A player steers and lifts a golf trolley by two hand grips, one at each end of a 16 mm handlebar. From the trolley's middle the bar runs straight to 61 mm, bends by 12° on a 50 mm radius, and then runs straight for 98 mm to its open end. The grip starts at 61 mm, against a trim ring whose face is square to the trolley's width and 34 mm across. It must cover the bend and close the bar's end. It must not twist or pull off by hand, wet or dry, under a share of 100 N. Sun cream, sweat and rain reach it. Allow for 16,000 a year.

Soft TPE gives hold in the wet and grips the bar by its own stretch. The bore is 15.5 mm on the 16 mm bar, over all but the first millimetre of the straight.

That stretch is too little by itself. In a TPE of 60 Shore A, about 3.5 MPa stiff, it presses on the bar with 0.05 MPa, or 250 N over the 97 mm. At a friction of 0.5 dry and 0.3 wet this holds 125 and 75 N of pull, and 1.0 and 0.6 N m of twist; 100 N at the grip's outside, 15 mm from the axis, makes 1.5 N m. So the grip is glued to the bar over the whole 97 mm, with a waterproof grip adhesive, once the bar is degreased and the bore brushed with the primer that the TPE needs. The twist then asks only 0.04 MPa of the glue. While the glue is wet, the grip is turned until its root lies flat against the ring. A worn grip has to be cut off.

The bend needs different treatment. Within it the bar strays 1.1 mm from the grip's axis, so there the bore opens to 18.4 mm, which just clears it. The root is cut 12° off square to the grip's own axis and so lies flat against the ring.

Outside it tapers from 34 mm near the root to 26 mm at the tip. Its axis crosses the ring's face 1.1 mm off the ring's centre, so its edge stands 1.1 mm proud of the ring on the outer side of the bend and 0.9 mm short of it on the inner side. A 4 mm end wall closes the tube.

It is moulded round a core and blown off it with air, which the soft material allows. The cost is a wall of 5 to 9 mm, which cools slowly in the tool. Left and right are the same piece.

The model, in CadQuery:

```python
"""Grip. The origin is on the bar's axis where the bend ends, and Z runs along the straight to the tip; the root is cut square to the trolley's width."""

import math
import cadquery as cq

BAR_D = 16
GRIP_SWEEP, GRIP_L, GRIP_D, BAR_BEND_R = 12, 114, (34, 26), 50


def sin(angle):
    return math.sin(math.radians(angle))


def cos(angle):
    return math.cos(math.radians(angle))


BAR_REACH = GRIP_L - 16

# The bore's stretch can't hold the grip by itself: prime the bore, and glue it to the bar over the whole straight with waterproof grip adhesive
root, tip, end, bore = GRIP_D[0] / 2, GRIP_D[1] / 2, BAR_REACH + 5, BAR_D / 2 - 0.25
profile = (
    cq.Sketch()
    .polygon([
        (BAR_D / 2 + 1.2, -18),
        (root - 0.5, -18),
        (root, -4),
        (tip, end),
        (0, end),
        (0, BAR_REACH + 1),
        (bore, BAR_REACH + 1),
        (bore, 1),
        (BAR_D / 2 + 1.2, 0),
        (BAR_D / 2 + 1.2, -18),
    ])
    .vertices(">X")
    .fillet(20)
    .reset()
    .vertices(">XY")
    .fillet(3)
    .reset()
)
grip = cq.Workplane("XZ").placeSketch(profile).revolve(360, (0, 0, 0), (0, 1, 0))

# The root's plane lies where the bar's bend starts
root_plane = cq.Plane(
    origin=(BAR_BEND_R * (1 - cos(GRIP_SWEEP)), 0, -BAR_BEND_R * sin(GRIP_SWEEP)),
    xDir=(cos(GRIP_SWEEP), 0, sin(GRIP_SWEEP)),
    normal=(-sin(GRIP_SWEEP), 0, cos(GRIP_SWEEP)),
)
grip = grip.cut(cq.Workplane(root_plane).rect(60, 60).extrude(-20))

result = grip
```
